Air hoses cross the front of a meat gripper, where hanging cuts can strike them from above. A shield is needed over them.

- Datum: centre of the tool face; x points out of it, y along the gripper, z up.
- The gripper's frame is a 9.53 mm stainless plate with its front at x = 9.53. Between y = 10 and 62 it rises to about z = 64, and beyond that it slopes away, so only that stretch can carry the shield.
- Two M8 screw heads, 13 mm across, stand on the frame beside that stretch, at y = 0, z = 50 and at y = 43, z = 25. The shield must clear them.
- Two hose blocks stand on the frame at y = 88 and 288, up to z = 52.
- Between them two hoses bow out to x = 82 at y = 225, and two more run straight from block to block, about 10 mm off the frame.
- The jaws end at x = 95; the shield should not stand out past them by more than 10 mm.
- A knock of 200 N downward at the free end.
- Washed daily, near food. 300 a year.

The only footing is at one end, so the shield is a cantilever. Its plate runs from y = 10 to 300 at z = 78, higher than the blocks, and out to x = 95, which covers the hoses at 82 and ends flush with the jaws. The two hoses that run straight from block to block lie only about 10 mm off the frame, so from y = 70 onward the plate reaches back to x = 9.53. A plate that ended at y = 250 and stayed 25.4 mm off the frame would leave the straight hoses bare over all their 176 mm, and the other two over their last 38 mm before the far block.

From the end of the footing at y = 62 the free length is 238 mm. The plate there is 60 mm wide and 6.35 mm thick, so 200 N gives 200 × 238 / 404 mm³ = 118 MPa. In the 52 mm wide neck at the tab, twist (200 N × 264 mm) and bending together give about 150 MPa, still under the yield of stainless 304.

It is laser-cut and bent once. The tab, 52 mm long, lies on the frame from z = 36 upward and is welded there. The inside bend radius is 12.7 mm, twice the thickness. Beside the tab an 8 mm slot, 25.4 mm deep, frees the bend, so only the tab has to be bent. Wash water runs off over the plate's rear edge, which from y = 70 onward stands more than 20 mm above the frame.

The part in build123d (millimetres):

```python
"""Hose guard."""

import math
from build123d import *

AXES = {"x": Vector(1, 0, 0), "y": Vector(0, 1, 0), "z": Vector(0, 0, 1)}


def on(axis, level):
    """The plane across an axis. Its points are (y, z), (x, z) or (x, y)."""
    return {"x": Plane.YZ.offset(level), "y": Plane.XZ.offset(-level), "z": Plane.XY.offset(level)}[axis]


FRAME_T = 9.53
JAW_X = 95
GUARD_T, GUARD_Y, GUARD_TAB, GUARD_SLOT = 6.35, (10, 300), (10, 62), 8  # the slot beside the tab frees the bend
GUARD_SECTION = [(FRAME_T, 36), (FRAME_T, 78), (JAW_X, 78)]


def outline(points, r=0):
    """A polygon with round corners: r, or the third number of a point."""
    face = Face(Wire.make_polygon([p[:2] for p in points]))
    for p in points:
        if radius := p[2] if len(p) > 2 else r:
            face = face.fillet_2d(radius, [face.vertices().sort_by_distance((*p[:2], 0))[0]])
    return face


def inset(points, by):
    """The polygon with all its sides moved inward; corner radii follow."""
    turn = math.copysign(1, sum(a[0] * b[1] - a[1] * b[0] for a, b in zip(points, points[1:] + points[:1])))
    moved = []
    for a, p, b in zip(points[-1:] + points, points, points[1:] + points[:1]):
        m, n = (Vector(s[1] - t[1], t[0] - s[0]).normalized() * turn for s, t in ((a, p), (p, b)))
        shift = (m + n) * (by / (1 + m.dot(n)))
        moved.append((p[0] + shift.X, p[1] + shift.Y, *(max(r - by, 2) if r else 0 for r in p[2:])))
    return moved


def rect(u0, u1, v0, v1, r=0, less=0):
    return outline([(u0 + less, v0 + less), (u1 - less, v0 + less), (u1 - less, v1 - less), (u0 + less, v1 - less)], r)


def bend_radius(t):
    return t if t < 5 else 2 * t


def bent(path, t):
    """The section of a sheet whose outside follows the path."""
    def normal(a, b):
        return Vector(a[1] - b[1], b[0] - a[0]).normalized()
    side = math.copysign(t, normal(*path[:2]).dot(Vector(path[2]) - Vector(path[1])))
    first, last = Vector(path[0]) + normal(*path[:2]) * side, Vector(path[-1]) + normal(*path[-2:]) * side
    inner = [(*p, bend_radius(t)) for p in inset(path, t)[1:-1]]
    return outline([path[0], *((*p, bend_radius(t) + t) for p in path[1:-1]), path[-1], (last.X, last.Y), *inner[::-1], (first.X, first.Y)])


def pad(axis, low, high, sketch, mode=Mode.ADD):
    return extrude(on(axis, min(low, high)) * sketch, abs(high - low), dir=AXES[axis], mode=mode)


GUARD_RELIEF = bend_radius(GUARD_T) + 2 * GUARD_T

with BuildPart() as guard:
    pad("y", *GUARD_TAB, bent(GUARD_SECTION, GUARD_T))
    pad("z", GUARD_SECTION[1][1] - GUARD_T, GUARD_SECTION[1][1], rect(FRAME_T + GUARD_RELIEF, JAW_X, *GUARD_Y))
    # Beyond the slot the plate reaches back over the straight hoses
    pad("z", GUARD_SECTION[1][1] - GUARD_T, GUARD_SECTION[1][1], rect(FRAME_T, JAW_X, GUARD_TAB[1] + GUARD_SLOT, GUARD_Y[1]))

result = guard.part
```
